- Where a round 3.4 mm vinyl cable leaves a small sensor case, this part protects it from the edge and closes the gap while resin is poured inside.
- Datum: the case's top face. The roof is 1 mm thick with a 4.7 mm hole; the top is 6.6 mm wide, with the hole on its middle line.
- Just below the roof the case is about 4.85 mm wide between its side walls, and a circuit board lies 5 mm below the datum.
- On the case's nearer end wall a rib runs down from the roof, its face 2.65 mm from the hole's axis.
- It is pushed in from outside by hand, before the cable is threaded, and must stay in while the cable is drawn back.
- The cable leaves straight up and is then bent to one side.
- Needed: 40,000 a year, for -10 to 60 °C.

It has to fold through a hole and then grip, so it is a soft TPE moulding. The neck is 4.9 mm outside and 3.3 mm inside when free. Between the 4.7 mm hole and the 3.4 mm cable its 0.8 mm wall has only 0.65 mm, so it is squeezed by about a fifth and closes both gaps.

Below the roof a barb, 5.7 mm wide and 1.2 mm high, holds it in, with a tapered lower edge to start it. Two sides of the barb are flattened to 4.8 mm, because the case is only about 4.85 mm wide there; it holds at the other two. One of these meets the rib on the end wall, which dents it by 0.2 mm; the soft barb gives way there and still has 0.3 mm under the roof.

The head is 1.8 mm high. Its 6.4 mm foot covers the hole and stays within the case's width, and the 5.7 mm top, rounded on its outside, keeps the cable off the case. The cable bends over the bore's mouth, which is left square: only the softness of the TPE eases that edge. Two slides in the mould form the neck and barb, and a pin forms the bore.

The model, in CadQuery:

```python
"""Grommet. Its origin is on the case's top. The barb is flattened to pass between the case's walls."""

import cadquery as cq

EDGE = 0.3  # lead-ins and broken edges
CASE_ROOF = 1
GROMMET_FOOT_D, GROMMET_TOP_D, GROMMET_H, GROMMET_R = 6.4, 5.7, 1.8, 0.6
GROMMET_FOOT_H, GROMMET_FOOT_R = 0.5, 0.3
GROMMET_NECK_D, GROMMET_BORE = 4.9, 3.3  # free sizes: the roof and the lead squeeze the neck by a fifth
BARB_D, BARB_W, BARB_H = 5.7, 4.8, 1.2


def half_section(*points):
    """A closed outline of (diameter, z) points, to revolve about z."""
    return cq.Workplane("XZ").polyline([(d / 2, z) for d, z in points]).close()


def round_edges(shape, z, *diameters):
    """The circles of these diameters at height z."""
    return shape.edges("%CIRCLE").filter(
        lambda edge: abs(edge.Center().z - z) < 1e-4 and any(abs(2 * edge.radius() - d) < 1e-4 for d in diameters))


foot = -CASE_ROOF - BARB_H
grommet = half_section(
    (0, foot), (GROMMET_NECK_D - EDGE, foot), (BARB_D, -CASE_ROOF - BARB_H / 2), (BARB_D, -CASE_ROOF), (GROMMET_NECK_D, -CASE_ROOF),
    (GROMMET_NECK_D, 0), (GROMMET_FOOT_D, 0), (GROMMET_FOOT_D, GROMMET_FOOT_H), (GROMMET_TOP_D, GROMMET_FOOT_H),
    (GROMMET_TOP_D, GROMMET_H), (0, GROMMET_H)).revolve(360, (0, 0, 0), (0, 1, 0))
grommet = grommet.faces(">Z").edges("%CIRCLE").fillet(GROMMET_R)
grommet = round_edges(grommet, GROMMET_FOOT_H, GROMMET_TOP_D).fillet(GROMMET_FOOT_R)
flats = (
    cq.Workplane("XY", origin=(0, 0, foot))
    .rarray(1, BARB_W + BARB_D, 1, 2)
    .rect(BARB_D, BARB_D)
    .extrude(BARB_H)
)
grommet = grommet.cut(flats).faces(">Z").workplane(origin=(0, 0, 0)).hole(GROMMET_BORE)

result = grommet
```
